One of the two front wheels of a toy robot is driven; this is the other one, which has to turn freely on the same 2 mm steel axle so that the pair can steer on the spot. Measured outward from the face of the rib that carries the axle, a curved housing wall limits the hub at 9.5 mm, and the floor slot through which the wheel reaches the ground runs from 0.6 to 6.9 mm. A soft tyre, 4 mm wide and 20 mm across, with a bore of 15.5 mm and an inner groove 1.2 mm wide and 0.6 mm deep, is stretched on by hand and must stay on. The wheel carries about 1.5 N at up to 200 rpm, and the toy's 850 mm falls. We build 200,000 toys a year.

Acetal runs on a plain steel axle without a bush, so hub, web and rim are one moulding.

The rim is 16 mm across, 3% more than the tyre's bore, so the tyre sits tight. A ridge round its middle, 1.2 mm wide and 0.6 mm high, fills the tyre's groove and stops it from creeping off sideways. The ridge stands over the web, where the rim is stiffest.

The hub is 8.6 mm long, twice the tyre's width, which limits the tilt on a thin axle. It also sets the wheel's place: between rib and housing wall it can float 0.9 mm, and even at the outer end the tyre stays inside its slot. No clip or washer is needed. The bore is 2.12 mm at the inner end and opens by 0.16 mm toward the outer one, so the long core pin lets go, and both ends have a lead-in for the axle.

The part in CadQuery (millimetres):

```python
"""Idle wheel."""

import cadquery as cq

RUN_D = 2.1
RIM_R = 8
TYRE_WIDTH = 4
TYRE_START, RIDGE_WIDTH, RIDGE_HEIGHT = 1.4, 1.2, 0.6  # from the hub's inner end; the ridge keeps the tyre on


def turned(profile):
    """A revolve of corners (r, h)."""
    return cq.Workplane("XZ").polyline(profile).close().revolve(360, (0, 0, 0), (0, 1, 0))


def bore(d, z0, z1, flare=0):
    """A shaft's bore along z with a lead-in at each end; flare is what its radius gains toward z1."""
    return turned([(0, z0), (d / 2 + 0.25, z0), (d / 2, z0 + 0.3), (d / 2 + flare, z1 - 0.3), (d / 2 + flare + 0.25, z1), (0, z1)])


RIDGE_Z = TYRE_START + (TYRE_WIDTH - RIDGE_WIDTH) / 2
hole = RUN_D + 0.02
flare = 0.08

start, end, low, high = TYRE_START, TYRE_START + TYRE_WIDTH, RIDGE_Z, RIDGE_Z + RIDGE_WIDTH
rim = turned([(0, 0), (2.55, 0), (2.6, low), (RIM_R - 1.35, low), (RIM_R - 1.3, start), (RIM_R, start), (RIM_R, low), (RIM_R + RIDGE_HEIGHT, low), (RIM_R + RIDGE_HEIGHT, high),
              (RIM_R, high), (RIM_R, end), (RIM_R - 1.3, end), (RIM_R - 1.35, high + 0.2), (2.6, high + 0.2), (2.5, 8.6), (0, 8.6)])

result = rim.cut(bore(hole, 0, 8.6, flare))
```
